A six-wheeled toy rover needs a right-hand suspension arm that looks like a rocker and bogie but need not move. Datum: the middle axle's centre; x outward from the rover's middle, y rearward, z up.

1. It carries two free wheels, at y = -44 and y = 46.5, both at z = 0.3, with middle planes at x = 35.2 and 37.7. Wheels are 30 mm across and 11.3 mm wide. Hubs are 9 mm wide, bored 3.6 mm for 6.5 mm from the outer face, then 4.6 mm.
2. The driven middle wheel (x = 36.2, y = z = 0) has a 3.6 mm recess, 2.6 mm deep, in its hub's outer face. The arm may steady it but not drag on it.
3. It plugs into the body at y = -3.3, z = 19.1: a socket of 7.2 × 4 mm from x = 26.7 to 23.2, then a slightly looser sleeve ending at x = 16.5.
4. Worst load is 12 N upward on the rear wheel.
5. A child fits wheels and arm by hand, without tools. 100,000 a year.

One ABS moulding replaces the pivots, which are only shown as round bosses. Its tool needs two slides.

The legs are 3.7 mm deep and 5 mm wide. They crank outward past each tyre, with at least 0.5 mm of clearance, and back in to the hubs. Mitred cranks keep the section constant. At 12 N the rear leg sees 12 × 22.5 / 9.7 mm³ = 28 MPa.

Each free wheel snaps over a 3.35 mm split stub with a barbed head. The slit stands upright, so the halves carry the load on edge and don't close under it. At 12 N the stub sees 12 × 4.5 / 1.7 mm³ = 32 MPa.

The middle stub is 3 mm across in its 3.6 mm recess, so it runs free until the arm bends. It must then share the load: the beam beside the bracket would otherwise see 57 MPa, too much for ABS. That needs a test.

A solid tapered tenon carries the arm in the body. Two thin prongs with 0.42 mm barbs only keep it there.

The model, in build123d:

```python
"""Right arm, about the middle axle's centre. Here x points to the rover's left, so the arm lies at -x."""

from functools import cache
from math import atan2, cos, hypot, radians, sin, tan
from build123d import *

CUT, KEEP = Mode.SUBTRACT, Mode.INTERSECT
SIDES = (1, -1)  # the rover's left is +x, its nose points to -y
DRAFT = 1
DEEP_DRAFT = 0.6
PLAY = 0.25
HUB_W, HUB_BORE, HUB_LAND, BARB = 9, 3.6, 6.5, 0.3
IDLER_LIFT = 0.3  # keeps the load on the driven wheels
FRONT_HUB, MIDDLE_HUB, REAR_HUB = (-44, IDLER_LIFT), (0, 0), (46.5, IDLER_LIFT)  # y, z from the axle
FRONT_X, MIDDLE_X, REAR_X = 35.2, 36.2, 37.7  # the wheels' middle planes
HUB_GAP, HEAD_FLATS, SLIT, STUB_PLAY = 0.3, 2.4, 1.2, 0.6
ROCKER, BOGIE, BEAM_KNEE, REAR_KNEE = (-27.5, 18.6), (24, 10.8), (14.5, 18.6), (33.5, 10.6)
BEAM_X, PIVOT_X, PIVOT_D, BOSS_D, BOSS_W = 38.4, 39.6, 8.2, 5, 5.6
PIVOT_FACES = (35.6, 43.2, 44.2)  # inner, outer, cap
ARM_SECTION = [(1.85, 0), (1.75, 2), (1.25, 2.5)]  # a quarter: across, along x
BRACKET_Y, BRACKET_Z, BRACKET_W, BRACKET_H = -3.3, 19.1, 8.3, 4.8
TENON_W, TENON_H, TENON_END = 7.2, 4, 23.2  # wedges in the body's socket and carries the arm
PRONG, PRONG_H, PRONG_BARB, PRONG_SLEEVE = 1.3, 3, 0.42, 16.5  # two prongs only keep the tenon in
PANEL_X = 26.7


def station(axis, at):
    """The sketch plane square to an axis; its coordinates are the other two, in the order x, y, z."""
    return {"x": Plane.YZ.offset(at), "y": Plane.XZ.offset(-at), "z": Plane.XY.offset(at)}[axis]


def raise_sketch(sketch, axis, start, end, draft, mode, blend=0):
    way = Vector(*(float(a == axis) for a in "xyz")) * (1 if end > start else -1)
    face = sketch.face()
    face = -face if draft and face.normal_at().Z > 0.5 else face
    if blend:
        with BuildPart(mode=Mode.PRIVATE) as body:
            extrude(face, abs(end - start), dir=way, taper=draft)
            fillet(body.faces().sort_by(Axis((0, 0, 0), way))[-1].edges(), blend)
        add(body.part, mode=mode)
    else:
        extrude(face, abs(end - start), dir=way, taper=draft, mode=mode)


def prism(axis, start, end, outline, r=0, draft=0, mode=Mode.ADD, blend=0):
    """An outline with corners of radius r, extruded along an axis; it narrows toward the end by the draft, and blend rounds that end's edges."""
    area = sum(a[0] * b[1] - a[1] * b[0] for a, b in zip(outline, [*outline[1:], outline[0]]))
    with BuildSketch(station(axis, start)) as sketch:
        Polygon(*(outline if area > 0 else outline[::-1]), align=None)
        if r:
            fillet(sketch.vertices(), r)
    raise_sketch(sketch.sketch, axis, start, end, draft, mode, blend)


def turned(axis, at, profile, mode=Mode.ADD, blend=0, corners=()):
    """A profile of (radius, place along the axis), revolved about that axis through the point at; blend rounds the numbered corners."""
    u, v = at
    origin, along, across = {"x": ((0, u, v), (1, 0, 0), (0, 1, 0)), "y": ((u, 0, v), (0, 1, 0), (1, 0, 0)), "z": ((u, v, 0), (0, 0, 1), (1, 0, 0))}[axis]
    with BuildSketch(Plane(origin, across, Vector(across).cross(Vector(along)))) as sketch:
        Polygon(*profile, align=None)
        if blend:
            fillet([sketch.vertices().sort_by_distance(profile[k])[0] for k in corners], blend)
    revolve(sketch.sketch, Axis(origin, along), mode=mode)


def peg(axis, start, end, at, d, draft=0, lead=0, mode=Mode.ADD, blend=0):
    """A round peg or hole, d across at its start, with a lead-in chamfer or a rounded edge at its end."""
    tip, back = d / 2 - abs(end - start) * tan(radians(draft)), lead if end > start else -lead
    turned(axis, at, [(0, start), (d / 2, start), *([(tip, end - back)] if lead else []), (tip - lead, end), (0, end)], mode, blend, [2])


def rect(u0, u1, v0, v1):
    return [(u0, v0), (u1, v0), (u1, v1), (u0, v1)]


def pad(u, v, w, h):
    return rect(u - w / 2, u + w / 2, v - h / 2, v + h / 2)


def boss_x(wheel_x):
    """The middle of an arm's end boss, outside its wheel."""
    return wheel_x + HUB_W / 2 + HUB_GAP + BOSS_W / 2


def run(a, b, *steps):
    """Points (y, z, x) on the straight from a to b: each step is (distance from a, x)."""
    length = hypot(b[0] - a[0], b[1] - a[1])
    return [(a[0] + (b[0] - a[0]) * s / length, a[1] + (b[1] - a[1]) * s / length, x) for s, x in steps]


FRONT_LEG = [*run(ROCKER, FRONT_HUB, (0, PIVOT_X), (5.4, PIVOT_X), (8.6, 44.3), (17, 44.3), (20.3, boss_x(FRONT_X))), (*FRONT_HUB, boss_x(FRONT_X))]
MIDDLE_LEG = [*run(BOGIE, MIDDLE_HUB, (0, PIVOT_X), (5.5, PIVOT_X), (9, 45.3), (18, 45.3), (21.5, boss_x(MIDDLE_X))), (*MIDDLE_HUB, boss_x(MIDDLE_X))]
REAR_LEG = [*run(BOGIE, REAR_KNEE, (0, PIVOT_X), (2.4, PIVOT_X), (7.2, 46.6)), *run(REAR_KNEE, REAR_HUB, (0, 46.6), (9, 46.6), (12.5, boss_x(REAR_X))), (*REAR_HUB, boss_x(REAR_X))]
BEAM = [*run(ROCKER, BEAM_KNEE, (0, PIVOT_X), (12.5, PIVOT_X), (15.5, BEAM_X)), (*BEAM_KNEE, BEAM_X), (*BOGIE, BEAM_X)]


def limb(path, section, mitred=True):
    """A bar of one section (across, along x) through points (y, z, x). Mitred at its cranks as at its knees, it keeps its thickness."""
    runs = [Vector(0, b[0] - a[0], b[1] - a[1]) for a, b in zip(path, path[1:])]
    legs = [(r.normalized(), atan2(b[2] - a[2], r.length)) for r, a, b in zip(runs, path, path[1:])]
    faces = []
    for (y, z, x), (before, rise), (after, next_rise) in zip(path, [legs[0], *legs], [*legs, legs[-1]]):
        way, crank = (before + after).normalized(), (rise + next_rise) / 2
        across = Vector(0, -way.Z, way.Y) / way.dot(after)
        out = (Vector(cos(crank), 0, 0) - way * sin(crank)) / cos(crank - rise) if mitred else Vector(1, 0, 0)
        faces.append(Face(Wire.make_polygon([Vector(x, y, z) + across * u + out * v for u, v in section])))
    loft(faces, ruled=True)


@cache
def idler_stub():
    """A split stub toward -x with a barbed head."""
    r, shoulder = (HUB_BORE - PLAY) / 2, -(HUB_GAP + HUB_LAND + 0.2)
    with BuildPart() as part:
        turned("x", (0, 0), [(0, shoulder), (HUB_BORE / 2 + BARB, shoulder), (HUB_BORE / 2 + BARB, shoulder - 0.5), (r - 0.3, shoulder - 1.9), (0, shoulder - 1.9)])
        prism("x", shoulder, shoulder - 2, pad(0, 0, 2 * HUB_BORE, HEAD_FLATS), mode=KEEP)  # so that the closed head passes the bore
        peg("x", 0.5, shoulder, (0, 0), 2 * r)
        prism("x", -HUB_GAP, shoulder - 2, pad(0, 0, SLIT, 2 * HUB_BORE), mode=CUT)  # the slit stands upright
        for k in SIDES:  # flats keep the mould's seam off the hub
            prism("x", -HUB_GAP, shoulder, rect(k * (r - 0.05), k * (r + 1), -1, 1), mode=CUT)
    return part.part


@cache
def make_left_arm():
    """Rocker and bogie in one moulding, about the axle."""
    upper = [*ARM_SECTION, *((-u, v) for u, v in ARM_SECTION[::-1])]
    section = [*upper, *((u, -v) for u, v in upper[-2:0:-1])]
    with BuildPart() as part:
        for path in (BEAM, FRONT_LEG, MIDDLE_LEG, REAR_LEG):
            limb(path, section)
        for at in (ROCKER, BOGIE):
            r = PIVOT_D / 2
            inner, outer, cap = PIVOT_FACES
            turned("x", at, [(0, inner), (r - 0.45, inner), (r - 0.05, inner + 0.4), (r, BEAM_X), (r, PIVOT_X + 0.3), (r - 0.05, outer - 0.4), (r - 0.45, outer), (2.6, outer), (2.4, cap), (0, cap)])
            for mouth, floor in ((inner, BEAM_X), (cap, PIVOT_X + 1)):
                peg("x", mouth, floor, at, 2.5, DRAFT, mode=CUT)
        for at, wheel_x in ((FRONT_HUB, FRONT_X), (MIDDLE_HUB, MIDDLE_X), (REAR_HUB, REAR_X)):
            inner, outer = boss_x(wheel_x) - BOSS_W / 2, boss_x(wheel_x) + BOSS_W / 2
            for end, lead in ((inner, 0), (outer, 0.4)):
                peg("x", boss_x(wheel_x), end, at, BOSS_D, DRAFT, lead)
            peg("x", outer, outer - 2, at, 2.4, DRAFT, mode=CUT)
            if at == MIDDLE_HUB:
                peg("x", inner, inner - 2.4, at, HUB_BORE - STUB_PLAY, lead=0.4)  # runs free until a load bends the arm
            else:
                with Locations((inner, *at)):
                    add(idler_stub())
        bracket = pad(BRACKET_Y, BRACKET_Z, BRACKET_W, BRACKET_H)
        prism("x", BEAM_X, PANEL_X, bracket, r=0.5, draft=DEEP_DRAFT)
        low, high = BRACKET_Z - BRACKET_H / 2, BRACKET_Z + BRACKET_H / 2
        turned("z", (BEAM_X, BRACKET_Y), [(0, low - 1), (1.9, low - 1), (2, low + 0.1), (BRACKET_W / 2 - 0.2, low + 0.2), (BRACKET_W / 2 - 0.2, high - 0.2), (0, high - 0.1)])
        prism("x", PANEL_X, TENON_END, pad(BRACKET_Y, BRACKET_Z, TENON_W, TENON_H), r=0.5, draft=DEEP_DRAFT)
        half, shoulder = TENON_W / 2 - 0.05, PRONG_SLEEVE - 0.05
        prong = [(TENON_END, half - PRONG - 0.5), (TENON_END, half), (shoulder, half), (shoulder, half + PRONG_BARB), (shoulder - 0.3, half + PRONG_BARB),
                 (shoulder - 1.9, half - 0.3), (shoulder - 1.9, half - PRONG + 0.1), (TENON_END - 0.5, half - PRONG)]
        for k in SIDES:
            prism("z", BRACKET_Z - PRONG_H / 2, BRACKET_Z + PRONG_H / 2, [(x, BRACKET_Y + k * v) for x, v in prong])
    return part.part


piece = make_left_arm()

with BuildPart() as part:
    add(piece)
    mirror(about=Plane.YZ, mode=Mode.REPLACE)

result = part.part
```
